At the front of a drilling spindle that turns at up to 5,000 rpm both ways, one part must clamp the bearings and gear on the shaft and keep coolant and chips out of the front bearing. Measured forward from that bearing, the spindle has a 15 mm ground journal to 2.3 mm and an M14 x 0.75 thread from 3.5 to 24 mm, whose last 9.5 mm belong to a collet nut; the fixed parts around it are a two-lip seal for a 20 mm shaft from 0.5 to 5.5 mm, then bores of 20.8 mm to 6.6 mm, 26.8 mm to 10.1 mm and 32.3 mm to 15 mm. It is tightened to 15 N m from the front, may press only on the bearing's inner ring, 15 to 19.2 mm in diameter, and passes on 800 N of drilling thrust; we build 300 spindles a year.

Clamping and sealing are joined in one threaded ring. Tightening to 15 N m gives about 15 / (0.2 x 0.014) = 5.4 kN. With the thrust that makes 6.2 kN on an end face of 106 mm2, or 58 MPa. The chamfer at that end brings the face down to 19 mm, so it stays on the inner ring. Sealing threadlocker goes on the M14 thread: it keeps the ring from working loose when the spindle reverses, and stops coolant that would creep along the thread, behind the seal, to the bearing.

The seal's lips rub on the 20 mm land at 5.2 m/s, so the ring is turned from 31CrMoV9, nitrided, and its land ground. A thread alone would centre the land poorly. A ground bore of 15.03 mm therefore runs on the 15 mm journal and holds it within 0.015 mm of centre.

In front of the land the ring steps up to 26 and then 31.5 mm. It follows the fixed bores with 0.4 mm of air, so coolant must turn corners to reach the seal while the rim throws it off. The bores leave no room for a spanner outside, so two 3.5 mm holes in the front face take a pin wrench.

The model, in build123d:

```python
"""Splash ring. Its front face is at z = 0, and z runs back to the bearing, which it meets at z = 14.5."""

from typing import NamedTuple
from build123d import *

class Ring(NamedTuple):
    bore: float
    d: float
    width: float


class Thread(NamedTuple):
    d: float
    pitch: float
    length: float


EDGE, LEAD = 0.5, 0.3  # chamfers: at the land's end, and at the front rim and the thread's mouth
FRONT_BEARING = Ring(15, 28, 7)
SEAL = Ring(20, 28, 5)
SPLASH = Ring(14, 31.5, 7.5)
SPLASH_HUB_D, SPLASH_HUB_L = 26, 3.5
SPLASH_LAND_L, SPLASH_PILOT = 7, (FRONT_BEARING.bore + 0.03, 3.5)  # the seal's land, and the bore that centres it
SPLASH_STEPS = [(SPLASH.d, SPLASH.width - SPLASH_HUB_L), (SPLASH_HUB_D, SPLASH_HUB_L), (SEAL.bore, SPLASH_LAND_L)]
SPLASH_L = SPLASH.width + SPLASH_LAND_L
SPLASH_THREAD = Thread(SPLASH.bore, 0.75, SPLASH_L - SPLASH_PILOT[1])
SPLASH_PINS, SPLASH_TURN = (22.5, 3.5, 2.5), 110  # pin holes: circle, diameter, depth; their angle about z, which is free
UP = (Align.CENTER, Align.CENTER, Align.MIN)


def stepped(steps, start=0, mode=Mode.ADD):
    """Cylinders (diameter, length), one after the other along z."""
    for d, length in steps:
        with Locations((0, 0, start)):
            Cylinder(d / 2, length, align=UP, mode=mode)
        start += length


def rims(piece, *places):
    """The circular edges at these (diameter, z)."""
    return [e for e in piece.edges().filter_by(GeomType.CIRCLE) for d, z in places
            if abs(2 * e.radius - d) < 1e-3 and (e.arc_center - Vector(0, 0, z)).length < 1e-3]


def pin_holes(circle, d, depth, angle=0):
    with PolarLocations(circle / 2, 2, angle):
        Hole(d / 2, depth)


with BuildPart() as ring:
    stepped(SPLASH_STEPS)
    stepped([(SPLASH.bore, SPLASH_THREAD.length), SPLASH_PILOT], mode=Mode.SUBTRACT)
    chamfer(rims(ring, (SPLASH.d, 0), (SPLASH.bore, 0)), LEAD)
    chamfer(rims(ring, (SEAL.bore, SPLASH_L)), EDGE)
    pin_holes(*SPLASH_PINS, SPLASH_TURN)

result = ring.part
```
